We need a support that carries one ball-bearing slide of a battery drawer, on a flat 3 mm steel deck inside an indoor vehicle. Two are used, left and right, so 240 a year.

The slide is 35 mm high and 250 mm long. Its mounting face stands upright, 97.2 mm from the drawer's middle plane. Three M4 screws hold it from the drawer's side, 96 mm apart and 20 mm above the deck. Nothing may stand proud of that face.

The drawer weighs 15 kg and the two slides share it. Fully out, its weight acts about 260 mm in front of the middle screw. Behind the face, 22 mm of deck is free before the next unit.

An angle does this job: one leg for the slide and one for the deck. I cut it from 2 mm DC01 and fold it once; it is then welded down.

The upright leg is 40 mm high, so it rises past the top of the slide. The foot turns away from the drawer and ends 17 mm behind the face, inside the 22 mm allowed. At 220 mm the angle reaches 14 mm past the outer screws.

With the drawer out, each slide brings 74 N at 260 mm, or 19 N m. The outer screws, 192 mm apart, take that as 100 N up and down, which is light for M4. The holes are tapped in the sheet itself. That gives about three turns of thread, and leaves no nuts to reach behind the leg.

The model, in build123d:

```python
"""Drawer guide. An angle that carries a slide.

X is measured from the drawer's middle plane, Y from the middle screw, and Z from the floor under the vehicle, 142 below the deck's top.
"""

from build123d import *

PLATE = 3
BRACKET = 2
DECK = 142  # top of the deck, above the floor
TRAY_HALF = 84.5
SLIDE_DEEP = 12.7
SLIDE_T = 1
SLIDE_HOLES, SLIDE_FRONT, SLIDE_Z = ((37, 133, 229), (35, 125, 215)), 243, DECK + 20  # holes of the fixed and the drawer's rail, from the front
DRAWER_GUIDE = (220, 16, 40)  # length, foot, height
OVERRUN = 6
X, Y, Z = Vector(1, 0, 0), Vector(0, 1, 0), Vector(0, 0, 1)


def at(point, z_dir=Z, x_dir=None):
    """A place whose Z points along z_dir."""
    z_dir = Vector(z_dir)
    return Location(Plane(point, x_dir=x_dir or (Y if abs(z_dir.X) > 0.99 else X), z_dir=z_dir))


def folded(points, t):
    """The section of a strip that is folded with inner radius t; points lie on its middle line."""
    with BuildSketch() as section:
        with BuildLine():
            FilletPolyline(*points, radius=1.5 * t)
        trace(line_width=t)
    return section.sketch


def pierce(places, d, deep=2 * PLATE):
    """Holes through the wall at each place, along its Z."""
    with Locations(*places):
        Cylinder(d / 2, 2 * deep, mode=Mode.SUBTRACT)


DRAWER_RAILS, SLIDES = [[at((s * (TRAY_HALF + SLIDE_DEEP), SLIDE_FRONT - back, SLIDE_Z), -s * X, Y) for s in (1, -1)] for back in (0, OVERRUN)]
GUIDE_Y = SLIDE_FRONT - OVERRUN - SLIDE_HOLES[0][1]
FIXED_RAIL_SCREWS = [slide * Pos(-x, 0, SLIDE_T) for slide in SLIDES for x in SLIDE_HOLES[0]]

(long, foot, high), x = DRAWER_GUIDE, TRAY_HALF + SLIDE_DEEP + BRACKET / 2
with BuildPart() as guide:
    with BuildSketch(Plane.XZ):
        add(folded([(x + foot, DECK + BRACKET / 2), (x, DECK + BRACKET / 2), (x, DECK + high)], BRACKET))
    extrude(amount=long / 2, both=True)
    pierce([Pos(0, -GUIDE_Y) * screw for screw in FIXED_RAIL_SCREWS[:3]], 4)

result = guide.part
```
